- Covers the front of a small delivery vehicle below the waist, round both corners to the front wheels.
- Datum: the road under the middle of the front axle.
- Its upper edge meets the nose at 553: front face 410 ahead, sides 569 out, corners of radius 150. All walls lean 1.5 degrees, wider below.
- The bumper's top is at 174.
- The skirts begin 17.5 behind the axle.
- Six brackets, 60 wide and bonded behind it, hold it: at its upper edge 200 to each side in front and, on the sides, 150 ahead of the axle; lower down 130 to each side in front, at 235.
- Headlamp housings, 149.4 x 157.4 with 67.7 corners, pass through it 285 to each side at 379.
- At full lock and bump the tyres swing out through the sides, within 235 of a point 222 above the road.
- Stones, salt, -15 to 35 °C.
- 50 a year, with little tooling money.

With 50 a year and little money for tools, the shape has to come from flat sheet. The walls are planes and the corners plain cylinders, so the whole cover unrolls. It is cut flat from 3 mm ASA with its openings, bent hot over a simple form and painted. ASA stands sun and stones.

The cover runs from 553 down to 180, which leaves 6 above the bumper. Its ends stop 1 short of the skirts.

The wheel arches have a radius of 276 about the point given. That leaves about 40 round the tyre's sweep, for packed snow. Above the arch a strip of 55 remains, and the side ends in it, with nothing to hold it past the last bracket. The bare sheet is too slack there: it stands out by 137, and 10 N at its end bends it by about 27 (ASA, 2000 MPa). So each side has an ASA rib 6 thick and 15 deep, bonded on edge inside at 507 once the sheet is bent, from 250 ahead of the axle to 10 behind it; that brings the 27 down to about 1.

The lamp openings are 150 x 158 with corners of 68, a fit of 0.3 all round. They lie wholly in the flat front, clear of the bent corners, so bending doesn't distort them.

The part in CadQuery (millimetres):

```python
"""Lower front."""

import math
import cadquery as cq

SILL, BELT = 180, 553  # heights: the skirt's lower edge, its upper edge
HALF, NOSE = 569, -410  # the walls at the belt
LEAN, CORNER = 1.5, 150  # the corners at the nose
SHELL = 3
SEAM = 1
SKIRT_X = 17
ARCH_Z = 222
ARCH_R = 278
LAMP_Y = 285
LAMP_Z = 379
LAMP_HOLE = (150, 158, 68)
RIB_X, RIB_Z, RIB_T, RIB_DEPTH = (-250, 10), 507, 6, 15  # the ribs over the wheel arches
SIDES = (-1, 1)
X, Y, Z = cq.Vector(1, 0, 0), cq.Vector(0, 1, 0), cq.Vector(0, 0, 1)


def sin(angle):
    return math.sin(math.radians(angle))


def cos(angle):
    return math.cos(math.radians(angle))


def leaning(foot, out, lean):
    """A wall's plane: u to the right as seen from outside, v up the wall and equal to z at the belt, w outward."""
    normal, across = out * cos(lean) + Z * sin(lean), Z.cross(out)
    return cq.Plane(cq.Vector(*foot, BELT) - normal.cross(across) * BELT, across, normal)


LEFT, RIGHT = leaning((0, -HALF), Y * -1, LEAN), leaning((0, HALF), Y, LEAN)
FRONT = leaning((NOSE, 0), X * -1, LEAN)

# The leaning walls with their round corners, as a solid block
spread = (BELT - SILL) * math.tan(math.radians(LEAN))
end = SKIRT_X - SEAM / 2
block = (
    cq.Workplane("YZ", origin=(NOSE - 50, 0, 0))
    .polyline([(-HALF - spread, SILL), (HALF + spread, SILL), (HALF, BELT), (-HALF, BELT)])
    .close()
    .extrude(end - NOSE + 50)
    .intersect(
        cq.Workplane("XZ")
        .polyline([(NOSE - spread, SILL), (end, SILL), (end, BELT), (NOSE, BELT)])
        .close()
        .extrude(2 * HALF, both=True)
    )
    .faces("<X")
    .edges("not #Z")
    .fillet(CORNER)
    .cut(cq.Workplane("XZ").center(0, ARCH_Z).circle(ARCH_R - 2).extrude(2 * HALF, both=True))
)

# The sheet that covers the walls, square to them at its edges
walls = block.faces().filter(lambda f: 0.01 < f.normalAt().z < 0.1).vals()
sheets = [wall.thicken(-SHELL) for wall in walls]
cover = cq.Workplane(obj=sheets[0].fuse(*sheets[1:]))

lamp_holes = (
    cq.Sketch()
    .push([(side * LAMP_Y, LAMP_Z) for side in SIDES])
    .rect(LAMP_HOLE[0], LAMP_HOLE[1])
    .reset()
    .vertices()
    .fillet(LAMP_HOLE[2])
)
cover = cover.cut(
    cq.Workplane(FRONT).workplane(offset=-SHELL - 1).placeSketch(lamp_holes).extrude(SHELL + 2)
)

for side, wall in zip(SIDES, (LEFT, RIGHT)):  # bonded on edge to the inner face; drawn as one with the sheet
    cover = cover.union(
        cq.Workplane(wall)
        .workplane(offset=-SHELL - RIB_DEPTH)
        .center(-side * sum(RIB_X) / 2, RIB_Z)
        .rect(RIB_X[1] - RIB_X[0], RIB_T)
        .extrude(RIB_DEPTH + SHELL / 2)
    )

result = cover
```
